- Keeps dust and splashed water out of a robot's cable box where a 34 mm conduit enters through the wall.
- The wall has a slot across the conduit: 19.2 mm wide and 44 mm deep, with round ends whose centres are 64 mm apart. Datum: middle of the slot's floor.
- A clamp block, 64 mm long, 15 thick and 44 high, stands in the slot against its inner side and grips the conduit. A gap of 4.2 mm is left to the outer side; the seal goes there.
- Conduit centre: 22 mm above the floor.
- The outer side is open for the conduit, about 43 mm wide.
- The box's cover closes the slot from above, on a gasket 0.8 mm thick.
- The conduit flexes outside; the clamp takes its pull.
- Weather, ozone from the arc, warm metal.
- One per robot, 600 a year.

Ozone from the arc would crack NBR where it is stretched round the conduit, so the seal is chloroprene (CR). It is a flat block with one hole, cut by water jet from 5 mm sheet. It must not be laser cut: chloroprene contains chlorine, and the beam would turn it into hydrogen chloride, which is toxic and eats the machine.

The block is a little too big for its room, and its hole a little too small, so that the rubber presses wherever it has to seal:

- Thickness: 5 mm in a 4.2 mm gap, squeezed 16 % between clamp and wall.
- Height: 44.8 mm against the clamp's 44, so it stands 0.4 mm over at the floor and 0.4 mm at the cover.
- Length: 72 mm. At the outer wall the slot is straight for only 64 mm, so the ends are pressed into its round corners.
- Hole: 32 mm on a 34 mm conduit.

On each side of the 43 mm opening about 10 mm of rubber bears on flat wall. The clamp holds the conduit still, so the seal has no movement to follow.

The part in build123d (millimetres):

```python
"""Conduit seal.

The origin is the middle of the hole, in one face of the block, 22 mm above the slot's floor.
x runs along the slot, y up from its floor, and z along the conduit.
"""

import math
from build123d import *

MIDDLE = [(0, 0)]


def polar(r, angle, centre=(0, 0)):
    return centre[0] + r * math.cos(math.radians(angle)), centre[1] + r * math.sin(math.radians(angle))


def oblong(x0, y0, x1, y1, r):
    return [(x1 - r, y0 + r, r), (x1 - r, y1 - r, r), (x0 + r, y1 - r, r), (x0 + r, y0 + r, r)]


CLAMP_LENGTH = 64
CLAMP_HALF = 22
CONDUIT_D = 34
SEAL_T = 5
SEAL_RISE = 0.4
SEAL_LENGTH = CLAMP_LENGTH + 8


def outline(circles):
    """The face inside a string laid round the circles."""
    if len(circles) == 1:
        x, y, r = circles[0]
        return Face(Wire.make_circle(r, Plane((x, y, 0))))
    spans = []
    for (x0, y0, r0), (x1, y1, r1) in zip(circles, circles[1:] + circles[:1]):
        out = math.degrees(math.atan2(y1 - y0, x1 - x0) - math.acos((r0 - r1) / math.hypot(x1 - x0, y1 - y0)))
        spans.append((polar(r0, out, (x0, y0)), polar(r1, out, (x1, y1)), polar(1, out + 90)))
    edges = []
    for (start, end, heading), following in zip(spans, spans[1:] + spans[:1]):
        edges += [Edge.make_line(start, end), Edge.make_tangent_arc(end, heading, following[0])]
    return Face(Wire(edges))


def flat_piece(circles, thickness, *holes):
    """A blank with sets of holes, each (diameter, spots)."""
    with BuildPart() as piece:
        with BuildSketch():
            add(outline(circles))
            for d, spots in holes:
                with Locations(*spots):
                    Circle(d / 2, mode=Mode.SUBTRACT)
        extrude(amount=thickness)
    return piece.part


result = flat_piece(oblong(-SEAL_LENGTH / 2, -CLAMP_HALF - SEAL_RISE, SEAL_LENGTH / 2, CLAMP_HALF + SEAL_RISE, 1), SEAL_T, (CONDUIT_D - 2, MIDDLE))
```
